- Rear half of the cover round a screen hinge; it hides the metal and the cable and carries no hinge load.
- Datum: middle of the tilt axis, which is also the joint with the front half.
- Inside: a steel yoke 36 mm long and 10 deep, ears rounded to 5 mm radius above the axis, underside 7.0 below it.
- The yoke's tail, 22 mm wide with its top 5.5 below the axis, sticks out to the rear; the inner corners at its root have 0.8 mm radii.
- Pivot collars, 7.6 mm across, leave at both ends. The right one's shaft, 4 mm thick, runs inward along the axis and ends 7.6 mm right of the middle; the left one is hollow and lets the cable out.
- The front half has a boss for a 2 × 6 mm screw, 4 mm right of the middle on the axis; the screw comes from the rear, head 3.8 mm.
- The screen's notch round it is 43.9 mm wide and reaches 9 mm from the axis. The base's top lies 7.7 mm below the axis.
- 100,000 a year, in view.

It is a visible, unloaded shell, so ABS, moulded with the opening toward the joint. The inside radius is 5.1 mm, 0.1 over the yoke's ears. With a 1.4 mm wall the outside comes to 6.5 mm, well inside the notch. At 42 mm long it has nearly 1 mm free at each end.

The underside is open: the yoke's own base closes it, and the shell's edge ends at 7 mm, 0.7 above the player's base.

Each end has half of an 8 mm eye, which clears the turning collar by 0.2 mm. A slot at the lower rear, 23.4 mm wide, lets the tail out, with 0.7 mm at its sides and 0.2 above. The tail's root sets the width: the corner radii stand out 0.4 mm a side where the shell's wall begins, so a slot with only 0.3 mm at the sides would foul them by 0.1 mm. This one clears them by 0.3 mm.

One screw holds the halves together over the yoke. Its head sinks into a 4.3 mm pocket down to 1.5 mm from the joint, which leaves 4.5 mm of thread for the front boss. The outer end edges are rounded by 0.8 mm.

The model, in FreeCAD:

```python
"""Barrel rear."""

import math

import FreeCAD as App
import Part
from FreeCAD import Vector

CLEAR = 2.3
HEAD_ROOM = 4.2
SCREW_SEAT = 1.5
BARREL_L, BARREL_R, BARREL_WALL, BARREL_LOW, BARREL_SCREW = 42, 6.5, 1.4, -7, 4
YOKE_L = 36
YOKE_TOP = -5.5
TAIL = (22, 12)
BARREL_EYE = 8


def barrel_body(wall=0):
    """One half, split at z = 0; y is up."""
    r = BARREL_R - wall
    c = r * math.sqrt(0.5)
    low, high = BARREL_LOW - 3 * wall, 2 * r
    # the ends and the low side draft inward, away from the split
    slope = math.tan(math.radians(1))
    end = BARREL_L / 2 - wall
    depth = BARREL_R + 1
    block = Part.Face(
        Part.makePolygon(
            [
                Vector(-end, low - 1, 0),
                Vector(end, low - 1, 0),
                Vector(end - depth * slope, low - 1, -depth),
                Vector(-end + depth * slope, low - 1, -depth),
                Vector(-end, low - 1, 0),
            ]
        )
    ).extrude(Vector(0, high - low + 1, 0))
    x = -BARREL_L
    sides = Part.makePolygon(
        [
            Vector(x, r, 0),
            Vector(x, low, 0),
            Vector(x, low + r * slope, -r),
            Vector(x, 0, -r),
        ]
    )
    arc = Part.Arc(Vector(x, 0, -r), Vector(x, c, -c), Vector(x, r, 0)).toShape()
    section = Part.Face(Part.Wire(sides.Edges + [arc]))
    body = section.extrude(Vector(2 * BARREL_L, 0, 0)).common(block)
    if not wall:
        edges = [
            e
            for e in body.Edges
            if abs(e.CenterOfMass.x) > BARREL_L / 2 - 1
            and e.CenterOfMass.z < -1
            and e.CenterOfMass.y > BARREL_LOW + 1
        ]
        body = body.makeFillet(0.8, edges)
    return body


def barrel_half(boss):
    post = Part.makeCone(
        boss / 2,
        boss / 2 - BARREL_R * math.tan(math.radians(1)),
        BARREL_R,
        Vector(BARREL_SCREW, 0, -BARREL_R),
    )
    room = barrel_body(BARREL_WALL).cut(post)
    eye = Part.makeCylinder(
        BARREL_EYE / 2,
        BARREL_L - YOKE_L / 2,
        Vector(YOKE_L / 2, 0, 0),
        Vector(1, 0, 0),
    )
    other_eye = eye.mirror(Vector(0, 0, 0), Vector(1, 0, 0))
    return barrel_body().cut(room).cut(eye).cut(other_eye)


head_r = (HEAD_ROOM + 0.1) / 2
head_h = BARREL_R - SCREW_SEAT
head = Part.makeCone(
    head_r,
    head_r - head_h * math.tan(math.radians(0.6)),
    head_h,
    Vector(BARREL_SCREW, 0, -BARREL_R),
)
screw = Part.makeCylinder(CLEAR / 2, SCREW_SEAT, Vector(BARREL_SCREW, 0, -SCREW_SEAT))
# wide enough to clear the radii at the tail's root
tail_w = TAIL[0] + 1.4
tail = Part.makeBox(
    tail_w,
    YOKE_TOP + 0.2 - (BARREL_LOW - 1),
    BARREL_R,
    Vector(-tail_w / 2, BARREL_LOW - 1, -BARREL_R),
)

result = barrel_half(HEAD_ROOM + 2.4).cut(head).cut(screw).cut(tail).removeSplitter()
Part.show(result)
```
